- Outermost left support of a table on which steel sheets roll. It holds four ball units in line.
- Datum: its centreline and its far end. Ball units at 50, 300, 550 and 800.
- Ball unit: fitted from below, 30 mm collar through the top, flange 72 x 42 with two M5 threads 56 apart, set across the slat.
- It is held by M8 screws at 90 and 891, each through an 18 mm spacer tube down to the frame. Its top is 39 above the frame's shims.
- The near end follows the frame's edge, which crosses the centreline at 966, at 25 degrees to it; the left side is the shorter. A separate plate closes that end.
- Width available: 110, of which 50 to the left of the centreline: a lifting side gauge stands there against the frame, from 725 to 815.
- Worst load: a 75 kg sheet set down on it alone. Hands and sheets slide along it.
- 60 a year.

A sheet resting on this slat alone puts 736 N in the middle of an 801 mm span. I fold it from 2.5 mm DC01 as a channel 100 mm wide and 39 mm high, with 20 mm lips turned in at the bottom. Even through a ball hole the stress is about 33 MPa and the sag 0.4 mm. A sheet let go as it touches the balls doubles both, to 66 MPa and 0.8 mm; DC01 yields at 140 MPa or more. The lips nearly double the stiffness and turn the cut edges of the long sides away from fingers.

Other cut edges stay within reach: at the near end, under the far end and at its two open corners. Left raw, they can cut a hand. So the blank goes through an edge-rounding machine before it is folded, which rounds every cut edge by 0.5 mm on both faces. After folding, the pointed near corner is ground back by 1 mm and rounded by 2 mm, and its fresh edges by 0.5 mm. I ask the designer of the end plate to have its edges rounded by 0.5 mm too, since the lower one lies bare above the frame.

The lips leave a 60 mm opening. A ball unit's 72 mm flange won't pass across it, but turned by 90 degrees it is 42 mm wide and goes in, then turns back to its holes.

The far end is folded shut. A fold along the slanted near end would run into the sides, so that end is left open for its plate, and the lips stop about 43 mm short of it.

The screw holes are 10 mm for M8, so the slat can be shifted a little when the table is levelled, but not to the left, where the side gauge leaves it no room.

CAD program (FreeCAD, mm):

```python
"""Left short slat. x = 0 is its centreline. y runs toward its far end, which lies at 2230, so a place measured from that end is 2230 - y. z = 0 is the underside of its top sheet."""

import math
import FreeCAD as App
import Part
from FreeCAD import Vector

UP = Vector(0, 0, 1)
BOTH = (-1, 1)
CLEAR = {3: 3.4, 4: 4.5, 5: 5.5, 6: 6.6, 8: 9, 10: 11, 12: 13.5}
FRAME_W = 60
FRONT_Y = -115
REAR_Y = 2170
FRONT_HALF = 572
FLARE = 25
FLARE_RUN = 1 / math.tan(math.radians(FLARE))
SLAT_X, SLAT_W, SLAT_H, SLAT_T, SLAT_END = (0, 225, 400, 675, 945, 1215), 100, 39, 2.5, 2230
SLAT_LIP = 20
RELIEF = 0.5
BALL_ROWS = [680 + 250 * k for k in range(7)]
BALL_HOLES = 56
BALL_COLLAR = 30


def holes(points, d, depth):
    return [Part.makeCylinder(d / 2, depth, Vector(*p), UP) for p in points]


def flange(a, b, out, up, t, leg):
    """Bends a leg from the edge a-b of a sheet's inner face. out points away from the sheet, up from its inner to its outer face; the leg folds away from up."""
    def at(u, v):
        return a + out * u + up * (v - t)

    c = math.sqrt(0.5)
    profile = Part.Wire([
        Part.Arc(at(0, 2 * t), at(2 * t * c, 2 * t * c), at(2 * t, 0)).toShape(),
        Part.LineSegment(at(2 * t, 0), at(2 * t, -leg)).toShape(),
        Part.LineSegment(at(2 * t, -leg), at(t, -leg)).toShape(),
        Part.LineSegment(at(t, -leg), at(t, 0)).toShape(),
        Part.Arc(at(t, 0), at(t * c, t * c), at(0, t)).toShape(),
        Part.LineSegment(at(0, t), at(0, 2 * t)).toShape(),
    ])
    return Part.Face(profile).extrude(b - a)


def flare_y(x):
    """The frame's near edge at x, measured from the table's middle; this slat's centreline lies at -1215 there."""
    return FRONT_Y + max(abs(x) - FRONT_HALF, 0) * FLARE_RUN


def slat_holes(x):
    return [(x, flare_y(x) + (FRAME_W / 2 if abs(x) < FRONT_HALF else 75)), (x, REAR_Y - FRAME_W / 2)]


def ball_rows(x):
    return [y for y in BALL_ROWS if y > flare_y(x) + 150]


x = -SLAT_X[5]

inset = 2 * SLAT_T
half = SLAT_W / 2 - inset
far = SLAT_END - inset
outline = [(-half, flare_y(x - half)), (half, flare_y(x + half)), (half, far), (-half, far)]
sheet = Part.Face(Part.makePolygon([Vector(*p, 0) for p in outline + outline[:1]])).extrude(UP * SLAT_T)

# The far leg, then each side's leg and the lip under it
legs = [flange(Vector(-half + RELIEF, far, 0), Vector(half - RELIEF, far, 0), Vector(0, 1, 0), UP, SLAT_T, SLAT_H - inset)]
late = SLAT_LIP * FLARE_RUN
side_leg = SLAT_H - 2 * inset
for s, near in ((-1, outline[0][1]), (1, outline[1][1])):
    out = Vector(s, 0, 0)
    start, end = near + RELIEF, far - RELIEF
    legs.append(flange(Vector(s * half, start, 0), Vector(s * half, end, 0), out, UP, SLAT_T, side_leg))
    lip_x, lip_z = s * (half + SLAT_T), -SLAT_T - side_leg
    legs.append(flange(Vector(lip_x, start + late, lip_z), Vector(lip_x, end, lip_z), -UP, out, SLAT_T, SLAT_LIP - inset))
channel = sheet.multiFuse(legs).removeSplitter()

cuts = holes([(0, y, 0) for y in ball_rows(x)], BALL_COLLAR + 1, SLAT_T)
cuts += holes([(s * BALL_HOLES / 2, y, 0) for y in ball_rows(x) for s in BOTH], CLEAR[5], SLAT_T)
cuts += holes([(hole_x - x, y, 0) for hole_x, y in slat_holes(x)], CLEAR[8] + 1, SLAT_T)
channel = channel.cut(cuts)

# The pointed near corner is cut back by 1 and rounded by 2, for hands. All other cut edges are rounded by 0.5, which is left undrawn
tip, edge = outline[1][1] + 1, SLAT_W / 2 + 0.05  # just outside the wall, so that the rounding crosses its face cleanly
radius = 2
mid = radius * (1 - math.sqrt(0.5))
round_start, round_end = Vector(edge, tip + radius, -SLAT_H), Vector(edge - radius, tip, -SLAT_H)
corner = Part.Wire([
    Part.makePolygon([
        round_end,
        Vector(half - 1, tip, -SLAT_H),
        Vector(half - 1, tip - 2, -SLAT_H),
        Vector(edge + 1, tip - 2, -SLAT_H),
        Vector(edge + 1, tip + 5, -SLAT_H),
        Vector(edge, tip + 5, -SLAT_H),
        round_start,
    ]),
    Part.Arc(round_start, Vector(edge - mid, tip + mid, -SLAT_H), round_end).toShape(),
])
channel = channel.cut(Part.Face(corner).extrude(UP * (SLAT_H + 2 * SLAT_T)))

result = channel.removeSplitter()
Part.show(result)
```
